Rain, mud and knocks must stay off the distance counter on the front of a drain camera's reel. Its housing closes against a steel plate, with 3 mm foam between them, squeezed to 2 mm against a steel spacer, 8 mm across, round each screw; positions are from the middle of the plate's lower edge. The plate is 208 mm wide, rises 22 mm at the sides and slants in to 120 mm across at its 68 mm high top, with all corners rounded to 8 mm. It has M4 threads at (±96, 8) and (±53, 60). Inside goes a circuit board, 82 x 40 x 1.6 mm, centred at (0, 32), with 3.2 mm holes 72 x 30 mm apart. On its front stands a display, 44 x 22 x 4.5 mm, read through a clear pane of 44 x 22 x 1.5 mm with corners rounded to 3.5 mm. A cable gland, M8 x 1.25 with 5 mm of thread, comes in from above at x = 36, and two M8 x 0.75 push buttons must be in reach from above. The maker builds 200 a year and can't pay for a mould.

With no mould to pay for, the housing is milled from 6061 bar and powder coated. It follows the plate's outline, so no edge stands over, and is 19 mm deep.

Walls and front are 3 mm thick. The top is 6 mm, because gland and buttons are screwed straight into it and need the thread. Inside corners have a 3.5 mm radius, which a 6 mm cutter can follow in a pocket 16 mm deep.

Material of 7 mm radius is left round the four 4.5 mm screw holes, so the screws press on solid metal. Four posts of 8 mm hold the board 5 mm behind the front, which leaves 0.5 mm over the display. Their M3 holes are blind, with 2 mm of metal left outside them, so no water follows a screw.

The pane lies flush in a seat 1.5 mm deep, on a ledge round a 36 x 14 mm opening.

The part in CadQuery (millimetres):

```python
"""Counter box."""

import cadquery as cq


def four(x, y):
    """The corners of a hole pattern about the origin."""
    return [(-x, -y), (x, -y), (x, y), (-x, y)]


BOX_HALF = 104
BOX_TOP_HALF = 60
BOX_SIDE = 22
BOX_H = 68
BOX_CORNER = 8
BOX_DEPTH, BOX_WALL, BOX_PORT_WALL, BOX_BOSS, BOX_FILLET, BOX_EDGE = 19, 3, 6, 7, 3.5, 0.8
BOX_SCREWS = [(-96, 8), (96, 8), (53, 60), (-53, 60)]
DISPLAY_AT, SIGHT, WINDOW, WINDOW_T = (0, 32), (36, 14), (44, 22), 1.5
WINDOW_SEAT = (WINDOW[0] + 0.4, WINDOW[1] + 0.4)
COUNTER_HOLES = four(36, 15)
COUNTER_Z = 11
POST_D, POST_TAPPED, POST_DRILLED = 8, 4.5, 6
BOX_PORT_Z = 8.5
BOX_GLAND_X = 36
BUTTONS_X = (-18, -36)
SMALL_GLAND = 8


def moved(points, at):
    return [(at[0] + x, at[1] + y) for x, y in points]


def box_blank(height):
    return (
        cq.Workplane("XY")
        .polyline([(-BOX_HALF, 0), (BOX_HALF, 0), (BOX_HALF, BOX_SIDE), (BOX_TOP_HALF, BOX_H), (-BOX_TOP_HALF, BOX_H), (-BOX_HALF, BOX_SIDE)])
        .close()
        .extrude(height)
        .edges("|Z")
        .fillet(BOX_CORNER)
    )


def box_room(height):
    bosses = cq.Workplane("XY").pushPoints(BOX_SCREWS).circle(BOX_BOSS + BOX_FILLET).extrude(height)
    port_wall = cq.Workplane("XY", origin=(0, BOX_H - BOX_PORT_WALL - BOX_FILLET, 0)).box(
        2 * BOX_HALF, BOX_PORT_WALL + BOX_FILLET, height, centered=(True, False, False)
    )
    core = (
        box_blank(height)
        .faces("<Z")
        .wires()
        .toPending()
        .offset2D(-BOX_WALL - BOX_FILLET)
        .extrude(height, combine=False)
        .cut(bosses)
        .cut(port_wall)
    )
    return core.faces("<Z").wires().toPending().offset2D(BOX_FILLET).extrude(height, combine=False)


front = BOX_DEPTH - BOX_WALL
box = box_blank(BOX_DEPTH).faces(">Z").edges().chamfer(BOX_EDGE).cut(box_room(front))

# posts for the board
posts = cq.Workplane("XY", origin=(0, 0, COUNTER_Z)).pushPoints(moved(COUNTER_HOLES, DISPLAY_AT))
box = (
    box.union(posts.circle(POST_D / 2).extrude(front - COUNTER_Z))
    .cut(posts.circle(1.5).extrude(POST_TAPPED))  # M3
    .cut(posts.circle(1.25).extrude(POST_DRILLED))
)

for size, depth in ((SIGHT, BOX_WALL), (WINDOW_SEAT, WINDOW_T)):
    opening = cq.Sketch().rect(*size).vertices().fillet(BOX_FILLET)
    box = box.cut(cq.Workplane("XY", origin=(*DISPLAY_AT, BOX_DEPTH)).placeSketch(opening).extrude(-depth))

box = box.cut(cq.Workplane("XY").pushPoints(BOX_SCREWS).circle(2.25).extrude(BOX_DEPTH))

# gland M8, and two buttons M8 x 0.75
box = box.cut(
    cq.Workplane("XZ", origin=(0, BOX_H, BOX_PORT_Z))
    .pushPoints([(x, 0) for x in (BOX_GLAND_X, *BUTTONS_X)])
    .circle(SMALL_GLAND / 2)
    .extrude(BOX_PORT_WALL)
)

result = box
```
